We need the main blade of a folding knife, for piercing and general cutting; 60,000 a year. Datum: pivot centre, x toward the open point, y toward the back.

- It turns on a 2.3 mm pin in a layer 2.15 mm thick.
- A back spring presses down at y = 3.4, from x = −3.5 to 3.9. Its end face, at x = 4.2 from y = 4.9 to 6.2, stops the open blade.
- Shut, the blade stops on the spring's inner edge at (−10.4, 3.4). That edge is lowest, y = 3.0, at x = −40.7.
- The handle ends at x = 6.9. Its front edge is at y = −5.4 at x = −35 and y = −4.1 at x = −70. The shut point stays inside.
- A neighbouring blade leans 0.15 mm into the layer from the near side.

Reach beyond the handle: at least 55 mm. Loads: 100 N at mid-edge, 20 N sideways at the point. A thumbnail opens it. Owners oil it and use a plain stone.

O1 tool steel, blanked 2.12 mm thick, hardened to 58 HRC and ground, suits an oiled blade sharpened on a plain stone. The tang is a cam: two flats 3.4 mm from the pivot and a 4.2 mm round between them, so the blade has to lift the spring as it turns. The flats fall away by 2°, which keeps the spring driving the blade on to its stop. A kick with a 0.9 mm radius lands on the spring and holds the edge off it.

The point is 70.6 mm out, a reach of about 63.5 mm. Flat bevels of 3.2° a side leave 1.58 mm at the root of the spine. There 20 N × 57 mm over 1.43 mm³ gives 800 MPa, safe at this hardness. The wedge is ground 0.2 mm off centre, away from the leaning neighbour. The nail nick, 36 mm out, stands nearly 2 mm clear of the handle when shut.

The part in CadQuery (millimetres):

```python
"""Clip blade."""

from math import copysign, cos, degrees, radians, sin, sqrt, tan
import cadquery as cq
from cadquery import Edge, Vector, Wire

TANG_T = 2.12
PIVOT_HOLE = 2.4
FLAT, HEEL_R, FRONT_FLAT, RELIEF = 3.4, 0.5, 8, 2
SHOULDER, SPINE, ROOT_R, KICK_R = 4.2, 6.2, 0.4, 0.9
HEEL_LAND, TIP_LAND, HONE = 0.6, 0.28, 20  # the thickness that the flat bevels leave at the edge; the honed bevel a side
SPINE_LAND, SPINE_BEVEL, RUN_OUT = 0.7, 35, 10  # the spine's corners are ground off, and lead a neighbour's edge past
PLUNGE_R, KNEE, EDGE_STOCK = 0.4, 1, 0.15
NICK_R, NICK_DEPTH, NICK_WALL, NICK_RAMP = 40, 0.45, 10, 58  # struck along an arc: a near-square wall toward the spine, and a ramp


class CLIP:
    lift, kick, choil, plunge, heel = 0.8, (10.1, -4.4), 1.0, 12.6, -2.7
    belly, tip, spine = (57, -5.9), (70.6, -2.4), ((12.6, 6.0), (42, 5.7))
    nose, hump_r, grind, offset, shut, nick = (56, 1.8), 15, 3.2, -0.2, 4.6, (36, 4.4)


def slope(angle):
    return tan(radians(angle))


def turned(point, angle):
    p, a = Vector(point), radians(angle)
    return Vector(p.x * cos(a) - p.y * sin(a), p.x * sin(a) + p.y * cos(a), 0)


def round_corners(body, *corners):
    for at, radius in corners:
        body = body.edges(cq.selectors.NearestToPointSelector(Vector(at).toTuple())).fillet(radius)
    return body


def cutting_edge(b, skip=0):
    """From the plunge, or so far past it, round the belly, and on past the point."""
    heel, start, tip = Vector(b.plunge, b.heel, 0), Vector(b.belly), Vector(b.tip)
    way = (start - heel).normalized()
    belly = Edge.makeTangentArc(start, way, tip)
    return Wire.assembleEdges([
        Edge.makeLine(heel + way * skip, start),
        belly,
        Edge.makeLine(tip, tip + belly.tangentAt(1)),
    ])


def shoulder(y):
    """A point of the shoulder. It stands square to the back flat, so that the spring's tip drops past it freely."""
    return SHOULDER - (SPINE - y) * slope(RELIEF), y


def hump_arc(b, tip):
    """Start, middle and end of the arc that rounds the hump, between the nose's arc and the straight spine."""
    root, hump = (Vector(p) for p in b.spine)
    way = (root - hump).normalized()
    inward = turned(way, 90) * b.hump_r
    nose = Edge.makeThreePointArc(Vector(tip), Vector(b.nose), hump)
    nose_center, nose_r = nose.arcCenter(), nose.radius()
    across = hump + inward - nose_center
    along = across.dot(way)
    setback = -along - sqrt(along**2 - across.dot(across) + (nose_r - b.hump_r)**2)
    end = hump + way * setback
    center = end + inward
    start = nose_center + (center - nose_center).normalized() * nose_r
    return start, center + (hump - center).normalized() * b.hump_r, end


def blade_blank(b):
    """The blank: tang, kick, choil, edge and spine."""
    tang_r = FLAT + b.lift
    back_heel = Vector(-sqrt(tang_r**2 - FLAT**2), FLAT, 0)
    front_heel = turned((back_heel.x, -FLAT), -b.shut)
    waist = front_heel + turned((FRONT_FLAT, 0), RELIEF - b.shut)
    root = shoulder(FLAT - (SHOULDER - back_heel.x) * slope(RELIEF))
    choil = (b.plunge, b.heel + b.choil)
    start, belly, tip = ((x, y - EDGE_STOCK) for x, y in ((b.plunge + 1.5 * b.choil, b.heel), b.belly, b.tip))
    hump_start, hump_middle, hump_end = hump_arc(b, tip)
    blank = (
        cq.Workplane("XY", origin=(0, 0, -TANG_T / 2))
        .moveTo(back_heel.x, back_heel.y)
        .threePointArc((-tang_r, 0), front_heel)
        .lineTo(waist.x, waist.y)
        .lineTo(*b.kick)
        .lineTo(*choil)
        .lineTo(*start)
        .lineTo(*belly)
        .tangentArcPoint(tip, relative=False)
        .threePointArc(b.nose, hump_start)
        .threePointArc(hump_middle, hump_end)
        .lineTo(*b.spine[0])
        .lineTo(SHOULDER, SPINE)
        .lineTo(*root)
        .close()
        .moveTo(0, 0)
        .circle(PIVOT_HOLE / 2)
        .extrude(TANG_T)
    )
    return round_corners(blank, (back_heel, HEEL_R), (front_heel, HEEL_R), (root, ROOT_R), ((SHOULDER, SPINE), ROOT_R),
                         (b.kick, KICK_R), (choil, b.choil))


def spine_line(b):
    """From the point and over the hump; it runs out of the spine before the plunge."""
    root, hump = (Vector(p) for p in b.spine)
    way = (root - hump).normalized()
    hump_start, hump_middle, hump_end = hump_arc(b, b.tip)
    run_out = root - way * RUN_OUT
    return Wire.assembleEdges([
        Edge.makeThreePointArc(Vector(b.tip), Vector(b.nose), hump_start),
        Edge.makeThreePointArc(hump_start, hump_middle, hump_end),
        Edge.makeLine(hump_end, run_out),
        Edge.makeTangentArc(run_out, way, root + Vector(KNEE, 1, 0)),
    ])


def taper(b):
    """The flat bevels close in toward the point by this angle a side, so that the blade is strongest at its root."""
    return degrees((HEEL_LAND - TIP_LAND) / 2 / (b.tip[0] - b.plunge - KNEE))


def bevels(b):
    """Two flat bevels, two on the spine and two honed ones, each as (path, rise toward the point, height, angle)."""
    pairs = ((cutting_edge(b), taper(b), HEEL_LAND, b.grind), (spine_line(b), 0, SPINE_LAND, SPINE_BEVEL), (cutting_edge(b, b.choil), 0, 0, HONE))
    return [(path, -face * closing, b.offset + face * land / 2 + (b.plunge + KNEE) * slope(face * closing), face * angle)
            for path, closing, land, angle in pairs for face in (1, -1)]


def ground_away(path, rise, z, angle):
    """What the wheel takes off as it follows the path. A flat bevel's wheel leaves a radius at the plunge."""
    is_flat = abs(angle) < HONE
    reach, clear = 2 * SPINE if is_flat else TANG_T, copysign(SPINE, angle)
    start, way = path.startPoint(), path.tangentAt(0)
    cut = (
        cq.Workplane(cq.Plane(origin=start + Vector(0, 0, z), xDir=turned(way, 90), normal=way))
        .polyline([(-1, -slope(angle)), (reach, reach * slope(angle)), (reach, clear), (-1, clear)])
        .close()
        .sweep(path, transition="transformed")
    )
    if is_flat:
        cut = round_corners(cut, (start + Vector(0, reach / 2, z), PLUNGE_R))
    return cut.rotate((0, 0, 0), (0, 1, 0), -rise)


def nail_nick(b):
    """The room that the nick's punch takes."""
    (x, y), knee = b.nick, b.plunge + KNEE
    half = HEEL_LAND / 2 - (x - knee) * slope(taper(b)) + cutting_edge(b).distance(cq.Vertex.makeVertex(x, y, 0)) * slope(b.grind)
    root = half - b.offset - NICK_DEPTH
    return (
        cq.Workplane("YZ", origin=(x, 0, 0))
        .polyline([(y, root), (y + TANG_T * slope(NICK_WALL), root + TANG_T), (y - TANG_T * slope(NICK_RAMP), root + TANG_T)])
        .close()
        .revolve(360, (y, root + NICK_R, 0), (y + 1, root + NICK_R, 0))
        .mirror("XY")
    )


b = CLIP

part = blade_blank(b)
for cut in [*(ground_away(*bevel) for bevel in bevels(b)), nail_nick(b)]:
    part = part.cut(cut)

result = part
```
